A driverless tracked vehicle charges by driving its nose against a stand, and this part holds the charging contact under the front of the chassis. Above it runs a 60 mm square steel cross tube, whose underside is 656 mm above the ground. The contact's box ends at the rear in an upright steel plate 340 mm wide and 182 high, centred 390 mm above the ground, with its rear face 30 mm ahead of the cross tube's centre plane. If the vehicle drives on against the stand, its tracks can push with 14.4 kN at the plate's centre. The part lives outdoors in dust and rain, and 60 are needed a year.

The push acts 656 − 390 = 266 mm below the cross tube, so the root sees 14.4 × 0.266 = 3.8 kN m. A closed tube takes this and any off-centre push without ribs. I choose 60 x 80 x 4 in S355, with the 60 mm side fore and aft so that its front face meets the plate when the post is centred under the cross tube. The root stress is then about 200 MPa, against a yield of 355.

The 80 mm face gives the plate two long welds. The post is 369 mm long and ends 12 mm below the plate, so these welds can run the plate's full height. Both ends are square saw cuts with no other work, and the open lower end lets water out. It is welded in and painted with the chassis.

CAD program (build123d, mm):

```python
"""Dock post. z = 0 is its upper end, at the cross tube's underside, and z runs down."""

from build123d import *

DECK_Z = 720
DECK_T = 4
SILL = (100, 60, 5)
DOCK_POST = (60, 80, 4)
SILL_TOP = DECK_Z - DECK_T
SILL_LOW = SILL_TOP - SILL[1]
DOCK_Z = 390
DOCK = (344, 186, 12)
CUT = Mode.SUBTRACT


def hollow(size):
    """The section of a cold-formed steel tube."""
    w, h, wall = size
    with BuildSketch() as section:
        RectangleRounded(w, h, 2 * wall)
        RectangleRounded(w - 2 * wall, h - 2 * wall, wall, mode=CUT)
    return section.sketch


size = DOCK_POST
length = SILL_LOW - DOCK_Z + DOCK[1] / 2 + 10

with BuildPart() as piece:
    extrude(hollow(size), amount=length)

result = piece.part
```
